At the foot of a drum pump's suction pipe, a strainer keeps coarse dirt out and stops the pipe from sucking itself onto the floor.

- It screws into the lowest tube: M32 × 2, tapped 17 mm deep, in a socket 37.5 mm across, or 42.4 mm over its ribs. The tube's narrowest bore is 20.4 mm.
- Solids over 5 mm must not pass.
- The inlet has to stay at least 5 mm off the floor, with liquid free to enter from the sides.
- It must pass a 50 mm hole on the end of the pipe, and be fitted and removed by hand.
- Flow up to 0.6 l/s; acids and alkalis to 50 °C.
- Threads are cut, not moulded.
- 5,000 a year.

I make it a PP cup, moulded with a straight pull, then turned and threaded. The cup is 32 mm outside with a 26 mm bore, and its threaded end carries the grid.

The grid is 2 mm thick, with 1.6 mm bars. Most slots are 3.2 mm wide and the outermost gaps 4.5 mm, so a 5 mm grain stays out. The open area is about 317 mm², close to the 327 mm² of the tube's narrowest bore, so the grid hardly chokes the flow.

Two feet stand 7 mm beyond the cup's rim, with an 18 mm gap between them where liquid enters. They are 37.5 mm across, level with the tube's socket, so they add nothing to the width that goes through the hole. They also give the fingers something to turn.

The part in FreeCAD (millimetres):

```python
"""Strainer. Stands on its threaded end, which holds the grid; the two feet keep the rim off the drum's floor."""

import math

import FreeCAD as App
import Part
from FreeCAD import Vector

TUBE_THREAD = (32, 2, 30.1)  # M32 x 2: major diameter, pitch, tapping size; the strainer's own thread is parallel
STRAINER_H = 27
STRAINER_RIM = 20
STRAINER_BORE = 26
FOOT_D, FOOT_Z, FOOT_GAP = 37.5, 15, 18
GRID_T, GRID_BAR, GRID_PITCH = 2, 1.6, 4.8

r, bore, foot = TUBE_THREAD[0] / 2, STRAINER_BORE / 2, FOOT_D / 2


def polygon_face(points):
    return Part.Face(Part.makePolygon(points + points[:1]))


# every side of the feet leans in by 1 degree
draft = (STRAINER_H - FOOT_Z) * math.tan(math.radians(1))
feet_ring = polygon_face([
    Vector(0, r - 1, FOOT_Z), Vector(0, foot, FOOT_Z),
    Vector(0, foot - draft, STRAINER_H), Vector(0, r - 1 + draft, STRAINER_H),
]).revolve(Vector(0, 0, 0), Vector(0, 0, 1), 360)
gap_y = -(FOOT_D + 1) / 2
feet_gap = polygon_face([
    Vector(-FOOT_GAP / 2, gap_y, FOOT_Z), Vector(FOOT_GAP / 2, gap_y, FOOT_Z),
    Vector(FOOT_GAP / 2 + draft, gap_y, STRAINER_H), Vector(-FOOT_GAP / 2 - draft, gap_y, STRAINER_H),
]).extrude(Vector(0, FOOT_D + 1, 0))
feet = feet_ring.cut(feet_gap)

tube = polygon_face([
    Vector(x, 0, z) for x, z in [
        (0, 0), (r - 1, 0), (r, 1), (r, FOOT_Z), (r - 0.1, STRAINER_RIM),
        (bore + 0.3, STRAINER_RIM), (bore, GRID_T), (0, GRID_T),
    ]
]).revolve(Vector(0, 0, 0), Vector(0, 0, 1), 360)

grid_bars = [
    Part.makeBox(GRID_BAR, STRAINER_BORE, GRID_T, Vector(i * GRID_PITCH - GRID_BAR / 2, -bore, 0))
    for i in (-1.5, -0.5, 0.5, 1.5)
]
cross_bar = Part.makeBox(STRAINER_BORE, GRID_BAR, GRID_T, Vector(-bore, -GRID_BAR / 2, 0))
grid_holes = Part.makeCylinder(bore - 0.5, GRID_T)
for bar in grid_bars + [cross_bar]:
    grid_holes = grid_holes.cut(bar)

result = tube.fuse(feet).cut(grid_holes)
Part.show(result)
```
